Datum: the middle of the sole, which stands on a mast flange.

- The part carries a wind turbine's generator on its mast and leads its cable down.
- Mast flange: 14 mm thick, 50 mm hole in the middle, four 9 mm holes on an 84 mm circle for M8 bolts from below.
- Generator: a round nose, 49.5 mm across, with a recess 43 mm wide and 2 mm deep in its end. In the recess are four M6 threads on a 31 mm circle, 45 degrees from the flange holes, round a 19 mm cable hole. The drum, 145 mm across, begins 11.5 mm above the nose's end.
- The three leads are held by a bush that snaps into a 10 mm hole in a wall of up to 2 mm.
- Storm: 800 N sideways, 118 mm above the recess's floor.
- Outdoors; 4,000 a year.

A wide sole and a narrow neck meet the two bolt circles. At 4,000 a year the shape is die cast in A380. Sole and spigot are then turned, and the holes are drilled.

The sole is 103 mm across and 13 mm thick, cored from below to 4 mm walls, 3 mm round the middle pocket, with eight ribs and four 16 mm bolt bosses. The neck brings the height to 30 mm. M8 × 45 bolts end 29 mm above the sole and the drum starts at 39.5 mm, so a nut can be slipped on from the side.

The neck's spigot enters the recess with 0.05 mm of play and seats on its end face. In the storm the top of the neck, 43 mm outside and 36 inside, has about 24 MPa; its step into the sole is to be load tested.

M6 screws go up through bosses inside the neck. A 1.6 mm floor between the two cores takes the cable bush. A 2 mm floor would leave nothing for the casting's tolerance, some 0.2 mm here: 2 mm is the most that the bush spans, and in a thicker floor it won't snap. At 1.6 mm the thickest casting has 1.8 mm.

The model, in FreeCAD:

```python
"""Foot."""

import math
import FreeCAD as App
import Part
from FreeCAD import Vector

DRAFT_IN = 2
CASE_RIB_T = 3
CAST_RADIUS = 1
SEAT_LEAD = 0.25
SLIP = 0.05
FOOT_D, FOOT_T, FOOT_H, NECK_D, FOOT_WALL = 103, 13, 30, 43, 4
NECK_SPIGOT, NECK_STOCK = 2, 0.3  # the neck is centred in the housing
SPIGOT_Z = FOOT_H - NECK_SPIGOT - 0.5
FOOT_SCREWS, FOOT_SCREW_R, FOOT_SCREW_ANGLE, FOOT_THREAD, FOOT_BOSS_D = 4, 15.5, 45, 6, 10.5  # up through the neck
FOOT_POCKET = FOOT_T - FOOT_WALL
FLANGE_BOLTS, FLANGE_PCD, FLANGE_HOLE_D, FLANGE_BOSS_D = 4, 84, 9, 16  # holes to ISO 273 for M8
RELIEF_HOLE = 10
NECK_FLOOR_T = 1.6  # the strain relief, which spans 2 at most, is pressed into it from the sole, once the foot is on
CLEAR = {3: 3.2, 4: 4.5, 5: 5.5, 6: 6.6}  # clearance holes, ISO 273

O, X, Y, Z = Vector(0, 0, 0), Vector(1, 0, 0), Vector(0, 1, 0), Vector(0, 0, 1)


def lean(height, angle):
    return height * math.tan(math.radians(angle))


def polar(radius, angle):
    return Vector(radius * math.cos(math.radians(angle)), radius * math.sin(math.radians(angle)), 0)


def crossing(radius, distance, boss):
    """The angle from a boss's centre line at which its circle crosses the circle of the given radius."""
    return math.degrees(math.acos((radius**2 + distance**2 - boss**2) / (2 * radius * distance)))


def outline(corners, centres, radius, z):
    """A rounded outline: the corners are the centres of its rounds, and a side with a centre is an arc."""
    sides = []
    for a, b, c in zip(corners, corners[1:] + corners[:1], centres):
        if c is None:
            out_a = out_b = (b - a).cross(Z).normalize()
            middle = None
        else:
            sign = 1 if (a - c).cross(b - c).z > 0 else -1
            out_a = (a - c).normalize() * sign
            out_b = (b - c).normalize() * sign
            middle = c + (a + b - c * 2).normalize() * ((a - c).Length + sign * radius)
        sides.append((a, b, out_a, out_b, middle))
    edges = []
    for side, following in zip(sides, sides[1:] + sides[:1]):
        a, b, out_a, out_b, middle = side
        start, end = a + out_a * radius, b + out_b * radius
        if middle is None:
            edges.append(Part.LineSegment(start, end).toShape())
        else:
            edges.append(Part.Arc(start, middle, end).toShape())
        out_next = following[2]
        edges.append(Part.Arc(end, b + (out_b + out_next).normalize() * radius, b + out_next * radius).toShape())
    wire = Part.Wire(edges)
    wire.translate(Vector(0, 0, z))
    return wire


def drafted(corners, centres, depth, draft):
    radius = 2 * CAST_RADIUS
    mouth = outline(corners, centres, radius, 0)
    floor = outline(corners, centres, radius - lean(depth, draft), depth)
    return Part.makeLoft([mouth, floor], True, True)


def cored(room, depth):
    """The room of a cast pocket: drafted walls that rise from its mouth and are rounded into its floor."""
    return room.makeFillet(CAST_RADIUS, [e for e in room.Edges if e.CenterOfMass.z > depth - 0.01])


def foot_casting():
    r, neck = FOOT_D / 2, NECK_D / 2
    spigot = neck - SLIP / 2
    points = [(0, 0), (r, 0), (r - lean(FOOT_T, 1.5), FOOT_T), (neck + 0.7, FOOT_T), (neck + NECK_STOCK, SPIGOT_Z),
              (spigot, SPIGOT_Z), (spigot, FOOT_H - SEAT_LEAD), (spigot - SEAT_LEAD, FOOT_H), (0, FOOT_H), (0, 0)]
    section = Part.Face(Part.makePolygon([Vector(x, 0, z) for x, z in points]))
    foot = section.revolve(O, Z, 360)
    foot = foot.makeFillet(1.5, [e for e in foot.Edges
                                 if isinstance(e.Curve, Part.Circle) and abs(e.CenterOfMass.z - FOOT_T) < 0.01])

    # cored from below between ribs and bosses
    corner = 2 * CAST_RADIUS
    inner, outer = neck + FOOT_WALL + corner, r - FOOT_WALL - corner
    rib, boss = CASE_RIB_T / 2 + corner, FLANGE_BOSS_D / 2 + corner
    inner_rib, outer_rib = math.degrees(math.asin(rib / inner)), math.degrees(math.asin(rib / outer))
    pitch = 360 / (2 * FLANGE_BOLTS)
    corners = [
        polar(inner, inner_rib),
        Vector(FLANGE_PCD / 2 - math.sqrt(boss**2 - rib**2), rib, 0),
        polar(outer, crossing(outer, FLANGE_PCD / 2, boss)),
        polar(outer, pitch - outer_rib),
        polar(inner, pitch - inner_rib),
    ]
    centres = [None, Vector(FLANGE_PCD / 2, 0, 0), O, None, O]
    pocket = cored(drafted(corners, centres, FOOT_POCKET, 2 * DRAFT_IN), FOOT_POCKET)
    mirrored = pocket.mirror(O, Y)
    for i in range(FLANGE_BOLTS):
        angle = i * 360 / FLANGE_BOLTS
        foot = foot.cut([pocket.rotated(O, Z, angle), mirrored.rotated(O, Z, angle)])

    recess = Part.makeCone(neck + 1, neck + 1 - lean(FOOT_POCKET, 2 * DRAFT_IN), FOOT_POCKET)
    foot = foot.cut(cored(recess, FOOT_POCKET))

    # cored from above
    wall, boss = neck - FOOT_WALL + 0.5 - corner, FOOT_BOSS_D / 2 + corner
    half = crossing(wall, FOOT_SCREW_R, boss)
    corners, centres = [], []
    for i in range(FOOT_SCREWS):
        angle = FOOT_SCREW_ANGLE + i * 360 / FOOT_SCREWS
        corners += [polar(wall, angle - half), polar(wall, angle + half)]
        centres += [polar(FOOT_SCREW_R, angle), O]
    depth = FOOT_H - FOOT_POCKET - NECK_FLOOR_T
    bore = cored(drafted(corners, centres, depth, DRAFT_IN), depth)
    bore = bore.rotated(O, X, 180).translated(Vector(0, 0, FOOT_H))
    return foot.cut(bore)


holes = [Part.makeCylinder(RELIEF_HOLE / 2, FOOT_H)]
for i in range(FOOT_SCREWS):
    place = polar(FOOT_SCREW_R, FOOT_SCREW_ANGLE + i * 360 / FOOT_SCREWS)
    holes.append(Part.makeCylinder(CLEAR[FOOT_THREAD] / 2, FOOT_H, place))
for i in range(FLANGE_BOLTS):
    place = polar(FLANGE_PCD / 2, i * 360 / FLANGE_BOLTS)
    holes.append(Part.makeCylinder(FLANGE_HOLE_D / 2, FOOT_H, place))

result = foot_casting().cut(holes)
Part.show(result)
```
